Each shell of the grab turns on two short pins, put in from outside.

Measure inward from the seat on the frame, a round face of 148 mm. First comes a plate with a 55 mm bore, to 40 mm. After a gap of 0.5 mm the shell's bronze bush begins, and it ends at 84.5 mm; a lip seal sits in its mouth and runs on the pin. The bush needs grease at about 64 mm, from outside. Three M14 tapped holes lie on a 48 mm radius, 120° apart, one at the top.

The load is 88 kN at 26 MPa oil pressure, and up to about 300 kN, standing still, if a shell jams; it acts across the pin at about 65 mm. The shell swings 73°. The pin itself must neither turn nor creep out. Trench walls rub along the outside. Make it for 1,600 a year.

The pin is a cantilever. The load acts 25 mm beyond the plate's face: 88 kN × 25 mm / 16,300 mm³ = 135 MPa for a 54.94 mm journal, and about 460 MPa in a jam, which is to be tested. The journal is 86 mm long, just past the bush.

The head is 126 mm across, more than twice the journal, so at 1,600 a year a forged blank saves much turning. 16MnCr5, case hardened and ground, gives a hard face for bush and seal over a tough core.

The head is 23 mm thick and takes the three screws, which stop the pin from turning or creeping. Their heads sit in notches 15 mm deep, open to the rim so that mud falls out of the lower two; the top one must be scraped clean. A recess 16 mm deep in the middle holds the grease nipple. From there a 6 mm drilling runs down the axis to a 4 mm cross hole at 64 mm.

The trench walls set this thickness. With the same 8 mm of steel under the screws, a head of 15 mm has room for notches only 7 mm deep: the 14 mm screw heads stand 7 mm out of it, and the 10.5 mm nipple 2.5 mm out of a recess of 8 mm. In the 23 mm head, screws and nipple lie 1 mm and 5.5 mm below the face.

The part in CadQuery (millimetres):

```python
"""Pivot pin. z = 0 is the seat on the frame; the journal runs inward, toward -z, and y is up."""

import math
import cadquery as cq

RUN = 0.06  # least play of a pin in its bush or bore, off the pin
BEARING_T = 42
CAP_SEAT = 2
PIVOT_D, PIVOT_L = 55, 86
PIVOT_BUSH_L = 41
THRUST_T = 3
THRUST_PLAY = 0.5
CAP_D, CAP_T, CAP_SCREW_R, CAP_NOTCH_D, CAP_NOTCH_H = 126, 23, 48, 28, 15  # the notches sink the 14 mm screw heads
CAP_RECESS_D, CAP_RECESS_H, CAP_HOLE_D = 30, 16, 15.5  # the recess sinks the 10.5 mm nipple


def polar(r, angle, centre=(0, 0)):
    return (centre[0] + r * math.cos(math.radians(angle)), centre[1] + r * math.sin(math.radians(angle)))


CAP_SCREWS = [polar(CAP_SCREW_R, a) for a in (90, 210, 330)]


def turned(profile):
    """The solid of revolution of (radius, length) points."""
    return cq.Workplane("XZ").polyline(profile).close().revolve(360, (0, 0, 0), (0, 1, 0))


def placed(body, at, way):
    """The body with its origin at a point and its z axis along way."""
    return cq.Workplane(obj=body.val().moved(cq.Plane(origin=at, normal=way).location))


def drilling(at, way, d, depth, point=118):
    """The room that a drill leaves: full diameter to depth, then its point."""
    tip = d / 2 / math.tan(math.radians(point / 2))
    return placed(turned([(0, -2), (d / 2, -2), (d / 2, depth), (0, depth + tip)]), at, way)


def tapping(at, way, d, pitch, thread, depth):
    """A blind tapped hole: the thread at its major diameter, and the core hole beyond."""
    core = d - pitch
    profile = [(0, -2), (d / 2, -2), (d / 2, thread), (core / 2, thread), (core / 2, depth), (0, depth + 0.3 * core)]
    return placed(turned(profile), at, way)


def grease_way(seat, reach, d):
    """A nipple's M10 x 1 hole from z = seat, and the way from it to the middle of a pin's bush at z = reach."""
    return (
        tapping((0, 0, seat), (0, 0, -1), 10, 1, 8, 12)
        .union(drilling((0, 0, seat), (0, 0, -1), 6, seat - reach + 3))
        .union(drilling((0, d / 2, reach), (0, -1, 0), 4, d / 2))
    )


PIVOT_PIN = [(0, -PIVOT_L), (PIVOT_D / 2 - 2, -PIVOT_L), ((PIVOT_D - RUN) / 2, -PIVOT_L + 2), ((PIVOT_D - RUN) / 2, 0),
             (CAP_D / 2, 0), (CAP_D / 2, CAP_T - 3), (CAP_D / 2 - 3, CAP_T), (0, CAP_T)]
PIVOT_GREASE_Z = CAP_SEAT - BEARING_T - THRUST_PLAY - THRUST_T - PIVOT_BUSH_L / 2

cap_top = cq.Workplane("XY", origin=(0, 0, CAP_T))
notches = (
    cap_top.polarArray(CAP_D / 2, 90, 360, 3)
    .slot2D(CAP_D - 2 * CAP_SCREW_R + CAP_NOTCH_D, CAP_NOTCH_D)
    .extrude(-CAP_NOTCH_H)
)
recess = cap_top.circle(CAP_RECESS_D / 2).extrude(-CAP_RECESS_H)
screw_holes = cap_top.pushPoints(CAP_SCREWS).circle(CAP_HOLE_D / 2).extrude(-CAP_T)

result = (
    turned(PIVOT_PIN)
    .cut(notches)
    .cut(recess)
    .cut(screw_holes)
    .cut(grease_way(CAP_T - CAP_RECESS_H, PIVOT_GREASE_Z, PIVOT_D))
)
```
